Inside the brick column that forms a printer's rising head, this part guides the glue stick, holds the heater unit and runs on the lift's rods. In mm from the front left corner of the column's shaft, at the part's underside (x right, y back, z up), it stands on studs at x = -4 and 28, y = 4 and 12, with bricks continuing above; a 7.2 mm stick, dropped in left of two pinions, one above the other at x = 16, must reach the heater at x = 10, y = 4, and the ram that follows it, at x = 6.4 to 12.5 and y = 0.1 to 7.9 with a 2.4 mm fin at x = 0 to 6.4, must stop at z = 3.2. The heater unit's lug, at x = 1 to 19 and z = 0 to 16, is held from behind, against y = 16.1, by M3 screws at x = 4 and 16, z = 6, under 30 N, at worst 63 N. Fixed 5 mm rods stand at x = 31 and 49, y = 22, in 8 x 8 mm bushes with 0.03 mm play; the nozzle, 78 mm below, may swing 0.1 mm. A home switch's lever is near x = 37, y = 35. One a year.

The nozzle's swing sets the guide. Bushes at both ends of a block 31.6 mm tall give 0.03 / 31.6 × 102 = 0.1 mm at the tip, measured from the block's middle. The block is open between the bushes, and each pair of seats is reamed in one pass so that they line up. An arm on its top reaches back to the switch.

The chute is 7.8 mm wide at the bottom, 0.3 mm clear on each side of the stick. Its rear wall, at y = 8.1, clears the ram by 0.2 mm, and the column's bricks close its open front. Its mouth widens mostly to the left, and a ramp in the top 15 mm brings the stick over to the heater's line. A 3.0 mm slot beside it takes the fin, and its floor is the stop.

Wings 3.2 mm thick rest on the column's sides, and studs on wings, shoulder and top carry the bricks above. Two 4 mm holes, 6.8 mm deep, take threaded inserts for the heater unit.

So many jobs in one piece, made once, suit sintered PA12, printed upright.

The part in build123d (millimetres):

```python
"""Head back. Built into the head's column: the chute that keeps the stick straight, the hot end's seat, and the block that rides on the rods."""

from build123d import *

PITCH = 8.0  # stud to stud
PLATE = 3.2  # one level; a brick is three
PLAY = 0.1  # on each side of an element
STUD_D, STUD_H = 4.8, 1.7
SOCKET_H = 1.9
PRINT_PLAY = 0.3  # across a printed socket, stud or bore: more than the print strays, and filled by glue


def level(n):
    return n * PLATE


ROD_X = (31, 49)
ROD_Y = 22
BEARING_D = 8
BEARING_L = 8
BEARING_WALL = 1.9
GUIDE_Z, GUIDE_H = 235, 31.6  # the block that holds the four bushes
PASSING = 0.5
STRIKER_X = (30, 39)
STRIKER_REACH = 38.4
BACK_LEVELS, BACK_Y = (71, 81, 91), 2 * PITCH + PLAY  # foot, shoulder and top of the head's back, and its rear face
FIN_T = 2.4
STICK_AT = (10, PITCH / 2)
CHUTE_W, CHUTE_STRAIGHT, CHUTE_LEAN, CHUTE_RAMP, CHUTE_H, CHUTE_LAND = 7.8, 13, 0.9, 15, 73, 0.6
GUN_Z = 159.2
CASING_R = 9
CASING_H = level(BACK_LEVELS[0]) - GUN_Z
LUG_H = 16
LUG_SCREWS = [(x, CASING_H + 6) for x in (-6, 6)]
INSERT_D = 4
INSERT_HOLE = 6.8
BASE = (Align.CENTER, Align.CENTER, Align.MIN)


def patch(x, y, mode=Mode.ADD):
    """A rectangle between the two x and the two y."""
    with Locations((sum(x) / 2, sum(y) / 2)):
        Rectangle(x[1] - x[0], y[1] - y[0], mode=mode)


def over(first, last):
    """From one line of the stud grid to another, less the play."""
    return first * PITCH + PLAY, last * PITCH - PLAY


def printed_studs(*points):
    with Locations(*points):
        Cylinder((STUD_D - PRINT_PLAY) / 2, STUD_H, align=BASE)


def printed_sockets(*points):
    with Locations(*points):
        Cylinder((STUD_D + PRINT_PLAY) / 2, SOCKET_H, align=BASE, mode=Mode.SUBTRACT)


shoulder, top = (level(n - BACK_LEVELS[0]) for n in BACK_LEVELS[1:])
low = GUIDE_Z - level(BACK_LEVELS[0])
high, boss = low + GUIDE_H, BEARING_D / 2 + BEARING_WALL
left, right, mouth = STICK_AT[0] - CHUTE_W / 2, STICK_AT[0] + CHUTE_W / 2, over(0, 2)
with BuildPart() as back:
    for x, y, height in ((over(-1, 4), over(0, 2), PLATE), (over(0, 3), (PLAY, BACK_Y), shoulder), (mouth, (PLAY, BACK_Y), top), (mouth, over(0, 1), CHUTE_H)):
        with BuildSketch():
            patch(x, y)
        extrude(amount=height)
    with BuildSketch(Plane.XZ):  # the stick falls left of the pinions, and the ramp brings it under the ram
        Polygon((left, 0), (right, 0), (right, CHUTE_H - PLATE), (mouth[1] - CHUTE_LAND, CHUTE_H), (mouth[0] + CHUTE_LAND, CHUTE_H),
                (left - CHUTE_LEAN, CHUTE_H - CHUTE_RAMP), (left, CHUTE_STRAIGHT), align=None)
    extrude(amount=-PITCH - PLAY, mode=Mode.SUBTRACT)
    with BuildSketch(Plane.XY.offset(PLATE)):  # the floor of the fin's slot is the ram's stop
        patch((0, STICK_AT[0]), (STICK_AT[1] - FIN_T / 2 - PRINT_PLAY, STICK_AT[1] + FIN_T / 2 + PRINT_PLAY))
    extrude(amount=CHUTE_H, mode=Mode.SUBTRACT)
    with BuildSketch(Plane.XY.offset(low)):
        with Locations((sum(ROD_X) / 2, ROD_Y)):
            SlotCenterToCenter(ROD_X[1] - ROD_X[0], 2 * boss)
        patch((STICK_AT[0] + CASING_R + PASSING, ROD_X[0]), (BACK_Y, ROD_Y + boss))
    extrude(amount=GUIDE_H)
    with BuildSketch(Plane.XY.offset(LUG_H + PASSING)):
        patch((PITCH, ROD_X[0]), (BACK_Y, BACK_Y + PLATE))
    extrude(amount=high - LUG_H - PASSING)
    with BuildSketch(Plane.XY.offset(high)):  # it strikes the home switch
        patch(STRIKER_X, (ROD_Y, STRIKER_REACH))
    extrude(amount=-PLATE)
    with BuildSketch(Plane.XY.offset(low + BEARING_L)):
        for x in ROD_X:
            patch((x - boss - PLAY, x + boss + PLAY), (ROD_Y - BEARING_D / 2, STRIKER_REACH))
    extrude(amount=GUIDE_H - 2 * BEARING_L, mode=Mode.SUBTRACT)
    with Locations([(x, ROD_Y, low) for x in ROD_X]):
        Cylinder(BEARING_D / 2, GUIDE_H, align=BASE, mode=Mode.SUBTRACT)
    with Locations([Location((STICK_AT[0] + x, BACK_Y, z - CASING_H), (90, 0, 0)) for x, z in LUG_SCREWS]):
        Cylinder(INSERT_D / 2, INSERT_HOLE, align=BASE, mode=Mode.SUBTRACT)
    wings = [(x * PITCH, y * PITCH) for x in (-0.5, 3.5) for y in (0.5, 1.5)]
    printed_sockets(*wings)
    printed_studs(*[(*wing, PLATE) for wing in wings], *[(2.5 * PITCH, k * PITCH, shoulder) for k in (0.5, 1.5)], *[(k * PITCH, 1.5 * PITCH, top) for k in (0.5, 1.5)])

result = back.part
```
